A thin plastic parcel tray is lifted by two narrow arms that stand close together. Something must spread the arms' force over the tray and tie them to each other.

Datum: the robot's middle; x along its travel, y toward the side where parcels leave.
- Arms at x = ±42, 10 mm thick, with flat tops from y = 30 to 124. Each has M5 threads at y = 40 and 106 and a 4 mm dowel standing up at y = 82.
- The tray lies on top, with M4 screws coming down at x = ±120, y = -60 and 100. It has 10.5 mm holes over the arms' threads.
- Rubber rests, 16 mm across, touch the tray itself at x = ±157, y = ±76.
- A moving rod passes 3 mm below the arms' tops.
- Load: a parcel pressing with 85 N, centred as far back as y = -40.
- The spacing of the arms varies by a few tenths. 2,000 a year.

A flat plate is enough: the arms' tops are level, and the stress is low without flanges. Over the rod its underside is flat, so the 3 mm stay free. I cut it by laser from 4 mm 5052-H32.

At 264 x 202 mm it reaches all four tray screws and stays clear of the rubber rests. The worst bending is where the arms end, at y = 30. There 85 N × 70 mm gives 6 N m. Three windows, 140 mm long, take out weight and leave a strip 50 mm wide over each arm. If these two carry it all, the stress is 6,000 / 267 = 22 MPa.

The front arm's dowel has a round 4 mm hole. The rear one has a slot, 8 x 4.2 mm, that points to it and takes up the varying arm spacing. The M5 screw heads sit in the tray's own holes. The tray's screws need threads, so those four holes are 5.4 mm for pressed-in nuts.

The model, in CadQuery:

```python
"""Carrier."""

import cadquery as cq


def four(x, y, about=(0, 0)):
    """The corners of a hole pattern."""
    return [(about[0] + i * x, about[1] + j * y) for i in (-1, 1) for j in (-1, 1)]


CLEAR = {3: 3.4, 4: 4.5, 5: 5.5, 6: 6.6}
CLINCH = {4: (5.4, 7.9), 5: (6.4, 8.7)}  # shank, body
DOWEL_D = 4
TRAY_SCREWS = four(120, 80, (0, 20))
CARRIER_L, CARRIER_Y, CARRIER_T = 264, (-74, 128), 4
CARRIER_WINDOWS, CARRIER_WINDOW_L, CARRIER_WINDOW_Y = [(-90, 30), (0, 50), (90, 30)], 140, 25  # x and width of each
CARRIER_SLOT = (8, 4.2)  # for the rear arm's dowel; the front one has a reamed hole
HINGE = (148, 125)
LINK_X, LINK_T = 37, 10  # inner face and thickness of the arms
ARM_SCREWS = (-108, -42)
ARM_DOWEL = -66
ARM_X = LINK_X + LINK_T / 2
CARRIER_SCREWS = [(side * ARM_X, HINGE[0] + u) for side in (-1, 1) for u in ARM_SCREWS]
CARRIER_DOWELS = [(side * ARM_X, HINGE[0] + ARM_DOWEL) for side in (-1, 1)]


carrier = (
    cq.Workplane("XY")
    .moveTo(0, sum(CARRIER_Y) / 2)
    .rect(CARRIER_L, CARRIER_Y[1] - CARRIER_Y[0])
    .extrude(CARRIER_T)
)
for x, width in CARRIER_WINDOWS:
    carrier = carrier.moveTo(x, CARRIER_WINDOW_Y).rect(width, CARRIER_WINDOW_L).cutBlind(CARRIER_T)

carrier = (
    carrier.edges("|Z").fillet(12)
    .pushPoints(CARRIER_DOWELS[:1]).slot2D(*CARRIER_SLOT).cutBlind(CARRIER_T)
    .pushPoints(CARRIER_DOWELS[1:]).circle(DOWEL_D / 2).cutBlind(CARRIER_T)
    .pushPoints(CARRIER_SCREWS).circle(CLEAR[5] / 2).cutBlind(CARRIER_T)
    .pushPoints(TRAY_SCREWS).circle(CLINCH[4][0] / 2).cutBlind(CARRIER_T)
)

result = carrier
```
